A drone hangs insulated inside a lightning cage, and this part offers the one short air gap, 15 mm, across which the airframe takes up the cage's potential in a strike. With x from the drone's centre and z from the ground, it stands in a 6.6 mm hole at x = 120 in a metal plate between z = 55 and 59, and must end above the cage's lower ring, a 6 mm rod that runs crosswise at x = 182, z = 30. An insulating rail lies between them from x = 137 to 163, with its top at z = 60. It lives outdoors, sees brief sparks and landing shocks, and ten are needed a year.

The path has to climb over the rail and come down on the ring from above, so a rod with two right-angle bends is the whole part. I use solid 6 mm aluminium. It conducts well, and losing a little metal at the tip to each spark does no harm.

The foot carries 21 mm of M6 thread. A nut on each side of the plate then holds the horn and also sets the gap. Above the thread a 15 mm bend turns the rod level at z = 88, so its underside passes 25 mm over the rail.

The second leg comes down at x = 182, 16 mm outside the rail, and ends at z = 48. The ring's top is at 33, which leaves the 15 mm.

The soft T4 temper bends to this radius without cracking, and the surface stays bare so that it conducts.

CAD program (CadQuery, mm):

```python
"""Spark horn."""

import cadquery as cq

FOOT_H = 30
RAIL_H = 30
BEARER_D = 20
RAIL_Z = FOOT_H + RAIL_H / 2
SKID_Z = RAIL_Z + BEARER_D / 2
PIPE_D = 6
BEND_R = 15
EARTH_Z, EARTH_HALF = 30, (182, 290)
HORN_X = 120
HORN_FOOT = SKID_Z - 8
HORN_TOP = 88
SPARK_GAP = 15

path = (
    cq.Workplane("XZ")
    .moveTo(HORN_X, HORN_FOOT)
    .lineTo(HORN_X, HORN_TOP - BEND_R)
    .tangentArcPoint((BEND_R, BEND_R), relative=True)
    .lineTo(EARTH_HALF[0] - BEND_R, HORN_TOP)
    .tangentArcPoint((BEND_R, -BEND_R), relative=True)
    .lineTo(EARTH_HALF[0], EARTH_Z + PIPE_D / 2 + SPARK_GAP)
)

result = (
    cq.Workplane("XY", origin=(HORN_X, 0, HORN_FOOT))
    .circle(PIPE_D / 2)
    .sweep(path)
)
```
